- Needed: 5,000 a year, one in each small position servo.
- It drives the output wheel, and is itself turned by a larger wheel fixed on it.
- It spins on a fixed, hardened 2.0 mm pin. All heights are from the output wheel's lower face, z up.
- Output wheel: module 0.4, 34 teeth, 20 degrees, shift -0.55, centres 9.0 mm, z 0 to 4.4.
- Wheel to carry: hub 1.75 mm thick, lower face at z 4.6, put on from above.
- End faces: another gear's end at z 0 and a bronze flange at z 6.5, with about 0.1 mm of float between them.
- Stall: 303 N at the output teeth and 113 N at the carried wheel, together about 420 N on the pin.
- Up to 420 rpm, both ways, greased.

With 45 teeth in 9.0 mm centres at module 0.4, the pinion has 11. A shift of +0.55 brings the root to 3.84 mm, so a bore for the pin still leaves 0.9 mm of rim.

The pinion is 6.4 mm long, for 0.1 mm of float. The bore is reamed to 2.02 mm before hardening, which may close it slightly. With about 6 mm of bearing length, the pin sees 420 / (2 × 6) = 35 MPa.

From z 4.6 up, the teeth are turned down to 4.7 mm. The wheel is pressed over these stubs to the shoulder, and the end stands 0.05 mm above the hub, so that only the pinion rubs on the bronze. 

Making wheel and pinion in one would leave the hob no run-out. As a separate piece it is turned from 16MnCr5, hobbed right through and case-hardened for the 303 N.

The part in CadQuery (millimetres):

```python
"""Third pinion."""

import cadquery as cq
from math import acos, atan2, cos, hypot, pi, radians, sin, sqrt, tan

LEAD_IN = 0.3
SINK_ANGLE = 120  # the lead-in of gear and bush bores is shallow, so that it costs little bearing length
PRESSURE_ANGLE = 20
MODULE, COUNT, SHIFT, TIP_D, THINNING = 0.4, 11, 0.55, 5.6, 0.01  # thinning: its share of the backlash
THIRD_SEAT_D = 4.7
PIN_D = 2
THIRD_PLAY = 0.02
FLANGE_T = 0.3
POCKET_FLOOR = 20.1
WHEEL_GAP = 0.2
PINION_PROUD = 0.05  # beyond its wheel, so that only the pinion's end runs on a bush
FIRST_Z = POCKET_FLOOR + FLANGE_T
FIRST_PINION_L = 2.3
OUTPUT_Z, OUTPUT_FACE = FIRST_Z + FIRST_PINION_L, 4.4
THIRD_Z = OUTPUT_Z + OUTPUT_FACE + WHEEL_GAP
THIRD_HUB_L = 1.75
THIRD_SEAT_L = THIRD_HUB_L + PINION_PROUD
THIRD_PINION_L = THIRD_Z + THIRD_SEAT_L - OUTPUT_Z


def polar(radius, angle):
    return radius * cos(angle), radius * sin(angle)


def root_d():
    return MODULE * (COUNT - 2.5 + 2 * SHIFT)


def teeth(outside):
    """The outline of an involute spur gear, with a tooth on +x; inside the base circle the flanks are radial."""
    angle, step = radians(PRESSURE_ANGLE), 2 * pi / COUNT
    tip, root, base = outside / 2, root_d() / 2, MODULE * COUNT / 2 * cos(angle)
    foot = (pi / 2 + 2 * SHIFT * tan(angle) - THINNING / MODULE) / COUNT + tan(angle) - angle
    rolls = [tan(acos(base / tip)) * sqrt(k / 4) for k in range(5)]
    flank = [(base * hypot(1, roll), foot - roll + atan2(roll, 1)) for roll in rolls]
    outline = cq.Workplane("XY").moveTo(*polar(root, -foot))
    for k in range(COUNT):
        turn = k * step
        outline = (
            outline.lineTo(*polar(base, turn - foot))
            .spline([polar(r, turn - a) for r, a in flank[1:]], includeCurrent=True)
            .threePointArc(polar(tip, turn), polar(tip, turn + flank[-1][1]))
            .spline([polar(r, turn + a) for r, a in flank[-2::-1]], includeCurrent=True)
            .lineTo(*polar(root, turn + foot))
            .threePointArc(polar(root, turn + step / 2), polar(root, turn + step - foot))
        )
    return outline.close()


def sink_depth(d):
    return d / 2 / tan(radians(SINK_ANGLE / 2))


length = THIRD_PINION_L
bore = PIN_D + THIRD_PLAY
sink = sink_depth(2 * LEAD_IN)

# the teeth are turned down to the stub that carries the wheel
turned = (
    cq.Workplane("XZ")
    .polyline([
        (bore / 2, sink),
        (bore / 2, length - sink),
        (bore / 2 + LEAD_IN, length),
        (THIRD_SEAT_D / 2 - LEAD_IN, length),
        (THIRD_SEAT_D / 2, length - LEAD_IN),
        (THIRD_SEAT_D / 2, length - THIRD_SEAT_L),
        (TIP_D / 2, length - THIRD_SEAT_L),
        (TIP_D / 2, 0),
        (bore / 2 + LEAD_IN, 0),
    ])
    .close()
    .revolve(360, (0, 0, 0), (0, 1, 0))
)

result = teeth(TIP_D + 0.02).extrude(length).intersect(turned)
```
